The flexible wall of a dry vacuum pump's chamber is driven by a rod that moves its middle 7.5 mm, 1,450 times a minute, and leans it 2.8° each way. Its middle is clamped between a rod table and a 66 mm plate, held 3.0 mm apart by the plate's 14 mm boss, which passes through it. Its rim lies in a recess of 108 mm, on a ledge with a 94.8 mm opening; a land of 102.5 mm outside diameter leaves it a 1.6 mm gap, and outside the land there is a groove 3.1 mm high. Suction reaches 90 kPa, and the rod's pull is to be taken as 520 N, with some margin. The air is clean and dry, no grease is allowed, and it should last 5,000 hours. We need 6,000 a year.

A flat sheet would be stretched at both ends of the stroke, so between 61 and 96 mm the wall is moulded as a fold that rolls. It slopes at 25° with a crest rounded to 14 mm, and the slack takes both stroke and lean.

Of the 520 N, 263 N is the 90 kPa on the 61 mm middle, which the clamp takes directly. The other 257 N is 1.3 N per mm round the fold's inner edge, and more along its slope. Rubber alone would creep, so EPDM is compression-moulded round a 0.25 mm ply of woven polyester.

Metal sets every squeeze. The 1.9 mm rim in its 1.6 mm gap gives 16%, and beads round the centre hole make 3.8 mm in 3.0 mm, or 21%. A raised bead at the edge, 3.8 mm high in all, fills the 3.1 mm groove and hooks behind the land, so the rim can't be pulled in. Two shallow ring grooves under the middle take rubber that the plate pushes aside if a moulding comes out thick.

The model, in build123d:

```python
"""Diaphragm."""

import math
from build123d import *

CUT = Mode.SUBTRACT
DIAPHRAGM_D, DIAPHRAGM_HOLE, DIAPHRAGM_T, MIDDLE_T, PLY_D, PLY_T = 107, 14.4, 1.9, 3, 105, 0.25
BEAD_H, RIM_BEAD_W, RIM_BEAD_H = 0.4, 2, 1.9
GROOVE_RADII, GROOVE_W, GROOVE_H = (12, 20), 7, 0.5  # ring grooves under the middle take the rubber that the plate squeezes aside
FOLD_D, CHAMBER_D, FOLD_ANGLE, ROOT_R, CREST_R = 61, 96, 25, 4, 14  # the fold has 0.9 of slack; stroke and rock take 0.5


def turned(*points, mode=Mode.ADD):
    """Revolves a section of (radius, z) points about Z; a third number rounds that corner."""
    with BuildPart() as body:
        with BuildSketch(Plane.XZ) as section:
            Polygon(*[point[:2] for point in points], align=None)
            for r, z, radius in (point for point in points if len(point) == 3):
                fillet(section.vertices().sort_by_distance((r, z))[0], radius)
        revolve(axis=Axis.Z)
    add(body.part, mode=mode)


def fold(over, middle):
    """The corners of a face of the rolling fold that lies so far over the fabric, and starts from a flat middle at that height."""
    slope, lift = math.tan(math.radians(FOLD_ANGLE)), over / math.cos(math.radians(FOLD_ANGLE))
    inner, outer = FOLD_D / 2, CHAMBER_D / 2
    return [(inner + (middle - lift) / slope, middle, ROOT_R - over), ((inner + outer) / 2, (outer - inner) / 2 * slope + lift, CREST_R + over),
            (outer - (over - lift) / slope, over, ROOT_R - over)]


def make_diaphragm_ply():
    with BuildPart() as ply:  # a disc of woven polyester; it takes the fold as the diaphragm's hot mould shuts
        lower, upper = ([(DIAPHRAGM_HOLE / 2, z), *fold(z, z), (PLY_D / 2, z)] for z in (-PLY_T / 2, PLY_T / 2))
        turned(*lower, *upper[::-1])
    return ply.part


def diaphragm_face(way):
    """The upper (1) or lower (-1) face, from the hole over its sealing bead and the fold."""
    r, z, crest = DIAPHRAGM_HOLE / 2, way * MIDDLE_T / 2, way * (MIDDLE_T / 2 + BEAD_H)
    return [(r, z), (r + 1, z), (r + 1.5, crest), (r + 3, crest), (r + 3.5, z), *fold(way * DIAPHRAGM_T / 2, z)]


def diaphragm_moulding():
    with BuildPart() as body:
        r, z, top = DIAPHRAGM_D / 2, DIAPHRAGM_T / 2, DIAPHRAGM_T / 2 + RIM_BEAD_H
        turned(*diaphragm_face(-1), (r, -z), (r, top, 0.9), (r - RIM_BEAD_W, top, 0.9), (r - RIM_BEAD_W, z), *diaphragm_face(1)[::-1])
        face, floor = -MIDDLE_T / 2, GROOVE_H - MIDDLE_T / 2
        for inner in GROOVE_RADII:
            outer = inner + GROOVE_W
            turned((inner, face), (outer, face), (outer - GROOVE_H, floor, 0.5), (inner + GROOVE_H, floor, 0.5), mode=CUT)
    return body.part


with BuildPart() as diaphragm:  # drawn level, as moulded; in its clamp the middle leans with the rod, 2.8 degrees at mid-stroke
    add(diaphragm_moulding())
    add(make_diaphragm_ply(), mode=CUT)

result = diaphragm.part
```
